Please design the housing in which a rollator's front castor swivels. Two per rollator, ten a year.

The castor's stem is an M12 bolt, upright, running in two sealed 6001 bearings (12 × 28 × 8 mm). Their outer faces lie 42 mm apart; take the lower one as datum. A sleeve of 16 mm diameter spaces the inner rings. The housing is welded into a 4 mm steel plate in the frame's corner, between 21 and 25 mm above datum, and the hole in that plate can be cut to suit. A soft cap is pushed over the top end.

With a user on a front corner of the seat the wheel carries about 1,100 N, and its contact point trails the stem by 36 mm. It runs outdoors in wet and grit.

The trailing wheel tries to tilt the stem with 1,100 × 36 = 39.6 Nm. The bearing centres are 34 mm apart, so each bearing takes about 1,165 N sideways, and the two seats must be in line.

That calls for a turned part. I use S235, which welds readily to the plate: 34 mm outside, 42 mm long, with a seat 8 mm deep at each end. The seats are 27.99 mm, a light press on the bearings' 28 mm. About 3 mm of wall remains around them.

Between the seats the bore is 24 mm. It leaves a 2 mm shoulder for each outer ring and clears the 16 mm sleeve. Both seats have a 0.5 mm lead-in. The weld falls near mid-length, over the thicker wall and away from the seats. Even there its heat can draw them by some hundredths of a millimetre, more than the light press allows. So the seats are first turned to 27.7 mm, and both are bored to the drawn 27.99 mm after welding, right up to their shoulders. The frame stays clamped in one setting for both, the far seat being cut through the 24 mm bore, which keeps them in line.

The part in build123d (millimetres):

```python
"""Castor socket."""

from build123d import *

BEARING_GRIP = 0.01
B6001 = (12, 28, 8, 17.1)
SOCKET = 34
SOCKET_LENGTH = 42
SOCKET_BORE = 24


def outline(corners, plane=Plane.XY):
    """A sketch through corners (x, y) or (x, y, radius)."""
    with BuildSketch(plane) as sketch:
        with BuildLine():
            Polyline([corner[:2] for corner in corners], close=True)
        make_face()
        for corner in corners:
            if len(corner) == 3:
                fillet(sketch.vertices().sort_by_distance(corner[:2])[0], corner[2])
    return sketch.sketch


SOCKET_SEAT = (B6001[1] - BEARING_GRIP) / 2
SOCKET_PROFILE = [(SOCKET_SEAT + 0.5, 0), (SOCKET / 2 - 0.5, 0), (SOCKET / 2, 0.5), (SOCKET / 2, SOCKET_LENGTH - 0.5), (SOCKET / 2 - 0.5, SOCKET_LENGTH),
                  (SOCKET_SEAT + 0.5, SOCKET_LENGTH), (SOCKET_SEAT, SOCKET_LENGTH - 0.5), (SOCKET_SEAT, SOCKET_LENGTH - B6001[2]),
                  (SOCKET_BORE / 2, SOCKET_LENGTH - B6001[2]), (SOCKET_BORE / 2, B6001[2]), (SOCKET_SEAT, B6001[2]), (SOCKET_SEAT, 0.5)]
profile = SOCKET_PROFILE

with BuildPart() as piece:
    revolve(outline(profile, Plane.XZ), Axis.Z)

result = piece.part
```
